Design the piston of a spring-assisted gripper cylinder. All depths are measured down from the cylinder's roof, with the piston raised against it.

- Bore 80, straight down to 20, then flared to its end at 21.5. An air pocket breaks the bore's wall over the top 1.5; no seal may cross it.
- A fixed boss, 24 across, hangs down to 18.4 on the axis.
- A rod of 15.97 comes through the boss and ends at 24.7. An M8 x 16 button-head screw holds it from below, and a 2 mm pin at radius 6, 48.5°, clocks it.
- Six spring pairs, 22 across, at radius 25.4, from 78.5° in steps of 60°, push up on seats at 2.7 with up to 275 N each.
- The travel is 14.3 and ends on a floor at 39.8, in a cup of 78 that starts at 21.95. A central well of 21 goes on to 48.5.
- Magnetic switches at 48.5° must sense it in any of three positions 120° apart.

Either side sees 6.5 bar. The rod guides it sideways. 600 a year.

The rod does the guiding, so the piston can be light: 6061 aluminium, turned, with milled pockets, then hard anodised. Its rim is 79.7 across and stands 0.15 clear; only an O-ring touches the bore. The top of that ring's groove lies 2.2 below the roof, clear of the air pocket. The rim ends at 7, so with the piston down it stops at 21.3, 0.65 short of the narrower cup.

A room of 25 swallows the boss. Under it a socket of 16 takes the rod, with a second O-ring so that air can't pass from one side to the other along the screw. The hub below is 20 across and fits the well.

The spring pockets are 22.8 across and 22.8 deep, under a crown of 2.2. At 6.5 bar the crown sees about 0.75 × 0.65 × (11.4 / 2.2)² = 13 MPa from the air alone. With air from below, the springs push the same way: 275 N over the pocket's 408 mm² count as another 0.67 MPa at most, which makes 0.75 × 1.32 × (11.4 / 2.2)² = 27 MPa. 6061-T6 yields at about 240.

A ring 0.5 high and 32 across meets the roof; the skirt's lower edge meets the floor. Three magnet holes of 6.1, 120° apart, sit between the pockets.

The model, in CadQuery:

```python
"""Piston. z runs up from the underside of the skirt, which lies 25.5 below the roof with the piston raised."""

from math import cos, radians, sin
import cadquery as cq

HEIGHT = 79.3
PISTON_STROKE = 14.3
LEAD, EDGE = 0.3, 0.5  # chamfers: mouths of small holes; edges and large bores
HOUSING_H = 50
SEAM = HEIGHT - HOUSING_H
BORE_DEPTH = 21.5
POCKET_Z = 24.2
BUSH_L = 15
BUSH_SUNK = 1
ROD_L = 42
BOSS_D = 24
SEAL_LAND = 1.2
ROD_GROOVE_D = 19.3
ROD_GROOVE_W = 2.7
BUSH_Z = POCKET_Z - BUSH_SUNK - BUSH_L
ROD_RING_Z = BUSH_Z - SEAL_LAND - ROD_GROOVE_W / 2
BOSS_Z = ROD_RING_Z - ROD_GROOVE_W / 2 - SEAL_LAND
WEDGE_Z = 38.8
PIN_R = 6
PIN_D = 2
PIN_PLAY = 0.1
CUP_FLOOR = 11
SWITCH_ANGLE = 48.5
PISTON_D, SKIRT_D, RIM_H, STOP_D, STOP_H, CROWN_T = 79.7, 76, 6.5, 32, 0.5, 2.2
PISTON_Z = CUP_FLOOR + PISTON_STROKE - SEAM
PISTON_H = BORE_DEPTH - PISTON_Z
BOSS_PLAY, SOCKET_D, HUB_D, HUB_WEB, PISTON_HOLE_D = 0.5, 16, 20, 4.5, 8.5
BOSS_ROOM_Z, SOCKET_Z = BOSS_Z - BOSS_PLAY - PISTON_Z, WEDGE_Z - ROD_L - PISTON_Z
HUB_Z = SOCKET_Z - HUB_WEB
SOCKET_RING_Z = BOSS_ROOM_Z - SEAL_LAND - ROD_GROOVE_W / 2
PISTON_GROOVE_D = 75.7
PISTON_GROOVE_W = 3.3
PISTON_LAND = 1.7
PISTON_RING_Z = PISTON_H - STOP_H - PISTON_LAND - PISTON_GROOVE_W / 2
MAGNET_R, MAGNET_D, MAGNET_H, MAGNET_PLAY = 33, 6, 3, 0.1
MAGNET_ANGLES = [SWITCH_ANGLE + 120 * k for k in range(3)]  # one faces the switches in each of the three positions
SPRING_R = 25.4
SPRING_POCKET_D = 22.8
SPRING_ANGLES = [SWITCH_ANGLE + 30 + 60 * k for k in range(6)]
SPRING_POCKET = PISTON_H - STOP_H - CROWN_T


def polar(r, angle):
    """The point r out along angle."""
    a = radians(angle)
    return r * cos(a), r * sin(a)


def mouth(d, z):
    """A test for the circular edges of diameter d at height z."""
    return lambda e: abs(e.Center().z - z) < 1e-3 and abs(e.radius() - d / 2) < 1e-3


rim, skirt, hub, top, room, socket = PISTON_D / 2, SKIRT_D / 2, HUB_D / 2, PISTON_H - STOP_H, BOSS_D / 2 + BOSS_PLAY, SOCKET_D / 2
ring_low, ring_high = (PISTON_RING_Z + way * PISTON_GROOVE_W / 2 for way in (-1, 1))
seal_low, seal_high = (SOCKET_RING_Z + way * ROD_GROOVE_W / 2 for way in (-1, 1))
# Outside: hub, skirt, rim with the seal's groove, crown and stop ring
outside = [(hub - EDGE, HUB_Z), (hub, HUB_Z + EDGE), (hub, 0), (skirt - EDGE, 0), (skirt, EDGE), (skirt, top - RIM_H), (rim - LEAD, top - RIM_H), (rim, top - RIM_H + LEAD),
           (rim, ring_low), (PISTON_GROOVE_D / 2, ring_low), (PISTON_GROOVE_D / 2, ring_high), (rim, ring_high),
           (rim, top - EDGE), (rim - EDGE, top), (STOP_D / 2, top), (STOP_D / 2, PISTON_H)]
# Inside: room for the housing's boss, socket for the rod with its seal's groove, hole for the screw
inside = [(room + EDGE, PISTON_H), (room, PISTON_H - EDGE), (room, BOSS_ROOM_Z), (socket + LEAD, BOSS_ROOM_Z), (socket, BOSS_ROOM_Z - LEAD),
          (socket, seal_high), (ROD_GROOVE_D / 2, seal_high), (ROD_GROOVE_D / 2, seal_low), (socket, seal_low), (socket, SOCKET_Z), (PISTON_HOLE_D / 2, SOCKET_Z), (PISTON_HOLE_D / 2, HUB_Z)]
piston = cq.Workplane("XZ").polyline(outside + inside).close().revolve(360, (0, 0, 0), (0, 1, 0))

springs = (
    cq.Workplane("XY")
    .pushPoints([polar(SPRING_R, a) for a in SPRING_ANGLES])
    .circle(SPRING_POCKET_D / 2)
    .extrude(SPRING_POCKET)
)
piston = piston.cut(springs).edges("%CIRCLE").filter(mouth(SPRING_POCKET_D, 0)).chamfer(EDGE)

magnet_hole_d = MAGNET_D + MAGNET_PLAY
magnets = (
    cq.Workplane("XY", origin=(0, 0, top))
    .pushPoints([polar(MAGNET_R, a) for a in MAGNET_ANGLES])
    .circle(magnet_hole_d / 2)
    .extrude(-MAGNET_H)
)
piston = piston.cut(magnets).edges("%CIRCLE").filter(mouth(magnet_hole_d, top)).chamfer(LEAD)

pin = (
    cq.Workplane("XY", origin=(0, 0, HUB_Z))
    .moveTo(*polar(PIN_R, SWITCH_ANGLE))
    .circle((PIN_D + PIN_PLAY) / 2)
    .extrude(HUB_WEB)
)
piston = piston.cut(pin)

result = piston
```
